A damper piston for a prosthetic knee works in a honed 23 mm bore under up to 250 bar from below, about 10.4 kN. It sits on the 5 mm stem of its rod, held by an M5 nut at 6 N m. Downwards from the stop washer's face above it come a 0.2 mm setting shim, 8 mm across, and round that two floating spring shims, 0.7 mm thick together, with an 8.3 mm hole. These shims press on two 3 mm balls, 7 mm from the axis, with 290 N/mm each. The balls must open at 200 bar to protect the knee. It runs in oil, for 200 knees a year.

The relief fixes the details. A 2 mm port at 200 bar pushes its ball with 20 MPa × 3.14 mm² = 63 N, which 290 N/mm holds with 0.22 mm of preload. So each ball seat lies 2.1 mm below the top face, in a 3.4 mm pocket. One cutter finishes both seats from the hub's face, because 0.01 mm shifts the opening by 9 bar. Their edges stay sharp to seal.

The hub, 8 mm across and 0.8 mm high, centres the shims and carries the thrust and the nut's pull. The pull is about 6 N m / (0.2 × 5 mm) = 6 kN; with the thrust's 10.4 kN that makes 16.4 kN at most, and on 30.4 mm² 540 MPa. That and the ball edges call for heat-treated 42CrMo4.

The body is 22.7 mm across and 7.7 mm thick. It never touches the bore: one groove takes a PTFE glide ring on an O-ring, the other a PTFE guide band. Outside, grooves and bore are turned in one chucking.

CAD program (build123d, mm):

```python
"""Piston, from its lower face, where the nut bears; z points up to the stop washer, whose face lies at 8.7. The heights named _AT count from the damper's lower pivot."""

import math
from typing import NamedTuple
from build123d import *

GLAND_AT = 56
GLAND_RECESS = (18.6, 1.5)
OVERTRAVEL = 1.1
PISTON_D, PISTON_THICK, PISTON_HUB = 22.7, 7.7, (8, 0.8)  # only glide ring and guide band touch the bore
PISTON_GROOVE = (18.1, 1.3, 3.5)
BAND_GROOVE = (19.9, 4.4, 6.9)
BALL_D, BALL_POCKET, PORT_D, PORT_Y, SHIM_PRELOAD = 3, 3.4, 2, 7, 0.22  # the shims are drawn flat, with the balls so far in them
SMALL_SHIM = (14, 0.3)
LARGE_SHIM = (18, 0.4)
SETTING_SHIM = 0.2
STOP_THICK = 1.3
ROD_AT = GLAND_AT + GLAND_RECESS[1] - OVERTRAVEL
STOP_AT = ROD_AT - STOP_THICK
SHIMS_AT = STOP_AT - SMALL_SHIM[1] - LARGE_SHIM[1]
PISTON_AT = STOP_AT - SETTING_SHIM - PISTON_HUB[1] - PISTON_THICK
BALL_AT = SHIMS_AT + SHIM_PRELOAD - BALL_D / 2


def half_section(profile):
    """A turned piece's half section through (radius, z); a third number is the radius of the arc that leads there, positive anticlockwise."""
    edges = []
    for a, b in zip(profile[-1:] + profile[:-1], profile):
        start, end = Vector(*a[:2]), Vector(*b[:2])
        if len(b) > 2:
            chord = end - start
            rise = b[2] - math.copysign(math.sqrt(b[2] ** 2 - chord.length ** 2 / 4), b[2])
            edges.append(Edge.make_three_point_arc(start, (start + end) / 2 + Vector(chord.Y, -chord.X).normalized() * rise, end))
        else:
            edges.append(Edge.make_line(start, end))
    return Plane.XZ * Face(Wire(edges))


def groove(r, d, z0, z1):
    """The corners of a groove of diameter d in a round of radius r."""
    return [(r, z0), (d / 2, z0), (d / 2, z1), (r, z1)]


class Drilled(NamedTuple):
    """A hole: d to depth, ending in the drill's point unless flat; tapped or reamed to reach; its mouth sunk at 90 degrees."""
    at: tuple
    along: tuple
    d: float
    depth: float
    tap: float = 0
    ream: float = 0
    reach: float = 0
    pitch: float = 0
    sink: float = 0
    flat: bool = False

    def solid(self):
        r, wide = self.d / 2, (self.tap or self.ream or self.d) / 2
        mouth = [(self.sink / 2, 0), (wide, self.sink / 2 - wide)] if self.sink else [(wide, 0)]
        step = [(wide, self.reach), (r, self.reach)] if wide > r else []
        tip = self.depth + (0 if self.flat else r / math.tan(math.radians(59)))
        return Plane(self.at, z_dir=self.along) * Solid.revolve(half_section([(0, 0), *mouth, *step, (r, self.depth), (0, tip)]), 360, Axis.Z)

    def thread(self, begins=0):
        start, end = (list(Vector(self.at) + Vector(self.along).normalized() * depth) for depth in (begins, self.reach))
        return {"male": False, "d": self.tap, "pitch": self.pitch or COARSE[self.tap], "from": start, "to": end}


COARSE = {2: 0.4, 2.5: 0.45, 3: 0.5, 4: 0.7, 5: 0.8, 6: 1, 8: 1.25}
DOWN = (0, 0, -1)
SIDES = (-1, 1)


def drill(holes):
    for hole in holes:
        add(hole.solid(), mode=Mode.SUBTRACT)


PISTON_R, PISTON_BORE, HUB_TOP = PISTON_D / 2, 5.03, PISTON_THICK + PISTON_HUB[1]
PISTON = [(PISTON_BORE / 2, 0), (PISTON_R - 0.3, 0), (PISTON_R, 0.3), *groove(PISTON_R, *PISTON_GROOVE), *groove(PISTON_R, *BAND_GROOVE), (PISTON_R, PISTON_THICK),
          (PISTON_HUB[0] / 2, PISTON_THICK), (PISTON_HUB[0] / 2, HUB_TOP), (PISTON_BORE / 2, HUB_TOP)]
BALL_SEAT = BALL_AT - PISTON_AT - math.sqrt(BALL_D ** 2 - PORT_D ** 2) / 2
BALL_POCKETS = [Drilled((0, side * PORT_Y, PISTON_THICK), DOWN, BALL_POCKET, PISTON_THICK - BALL_SEAT, flat=True) for side in SIDES]
PISTON_PORTS = [Drilled(pocket.at, DOWN, PORT_D - 0.1, PISTON_THICK + 1, ream=PORT_D, reach=PISTON_THICK + 0.5) for pocket in BALL_POCKETS]

with BuildPart() as piece:
    revolve(half_section(PISTON), Axis.Z)
    drill(BALL_POCKETS + PISTON_PORTS)

result = piece.part
```
